The landing pad of an outdoor drone dock carries light corner marks that show from above. This one also hides a fixing screw of the pad and keeps rain out of its well. Take the mark's outer corner as the datum, with both axes running inward along the pad's edges.

- The pad is flat here. A raised wing begins along the diagonal that joins the two axes at 131 mm.
- Two 3 mm holes go through the pad, which is 3 mm thick, at (10, 80) and (80, 10).
- The screw well is 11.5 mm across. It lies at (22, 13) at one corner of the pad and at (13, 22) at another; one part must suit both.
- Along the axis on which the well lies at 13 mm, the pad begins to fall away at 112.8 mm, in a round of 12 mm radius.
- A dealer has to lift the mark off to reach the screw.
- Full sun and rain, -20 to 40 °C. No load beyond a hand or a misplaced landing leg.
- 8,000 a year.

Sun and visibility settle the material: white ASA keeps its colour outdoors and needs no paint.

A right-angled triangle with 116 mm legs covers the well in either position and stops about 10 mm short of the wing. Its rounded tip ends at 114.6 mm, 1.8 mm past the line where the pad begins to fall; the pad has dropped only 0.13 mm there. It is 1.6 mm thick and lies on 0.5 mm of tape, so it barely rises from the pad, and its edges lean 5° to leave the mould.

Two pegs of 2.8 mm enter the 3 mm holes and fix position and direction. They are 2.8 mm long and reach 2.3 mm into the pad through the tape, so they end within the pad's thickness. They only locate; peel-off tape holds the mark, so it can be lifted for the screw. The mark alone doesn't keep rain out, and the well and both peg holes lead into the dock, so the tape is the seal as well. It is one sheet of closed-cell foam, 0.5 mm thick, with waterproof adhesive on both faces, cut 1 mm inside the mark's edge and pierced only for the pegs. It runs unbroken round each of the three, at least 6 mm wide, with the well in either position. A mark that has been lifted goes back on a new sheet. The tape is a piece of its own; the model below is the moulding.

Two triangular panes are sunk 0.5 mm into the top, which leaves 1.1 mm beneath them. The outline is symmetrical about its diagonal, so the same moulding serves both corners.

The model, in FreeCAD:

```python
"""Marker grille. The origin is its outer corner, on the underside, which a 0.5 mm sheet of foam tape seals to the pad; the mark lies toward -x and -y, so the brief's inward distances are negative here."""

from math import cos, radians, tan

import FreeCAD as App
import Part
from FreeCAD import Vector

MARK_LEG = 116
MARK_T = 1.6
MARK_PEGS = [(-10, -80), (-80, -10)]


def slope(angle):
    return tan(radians(angle))


def outline(corners, z, inset=0):
    """A closed wire at height z round convex corners (x, y, radius), moved inward by inset."""
    spots = [Vector(x, y, z) for x, y, r in corners]
    turns = []
    for k, spot in enumerate(spots):
        come = (spot - spots[k - 1]).normalize()
        go = (spots[(k + 1) % len(spots)] - spot).normalize()
        inward = (go - come).normalize()
        bend = come.getAngle(go)
        spot = spot + inward * (inset / cos(bend / 2))
        r = corners[k][2] - inset
        reach = r * tan(bend / 2)
        turns.append([spot - come * reach, spot + inward * (r / cos(bend / 2) - r), spot + go * reach])
    edges = []
    for turn, following in zip(turns, turns[1:] + turns[:1]):
        edges.append(Part.Arc(*turn).toShape())
        edges.append(Part.LineSegment(turn[-1], following[0]).toShape())
    return Part.Wire(edges)


def pegs(spots, way, d, length, draft):
    """Round bosses from each spot, narrowing by the draft."""
    return [Part.makeCone(d / 2, d / 2 - length * slope(draft), length, spot, way) for spot in spots]


def at_z(spots, z):
    return [Vector(x, y, z) for x, y in spots]


def make_marker_insert():
    corners = [(0, 0, 2), (-MARK_LEG, 0, 1), (0, -MARK_LEG, 1)]
    plate = Part.makeLoft([outline(corners, 0), outline(corners, MARK_T, MARK_T * slope(5))], True, True)
    return plate.multiFuse(pegs(at_z(MARK_PEGS, 0), Vector(0, 0, -1), 2.8, 2.8, 4)).removeSplitter()


grille = make_marker_insert()
for pane in ([(-20, -18, 1), (-88, -18, 3), (-54, -52, 1)], [(-18, -20, 1), (-18, -88, 3), (-52, -54, 1)]):
    grille = grille.cut(Part.Face(outline(pane, MARK_T)).extrude(Vector(0, 0, -0.5)))

result = grille
Part.show(result)
```
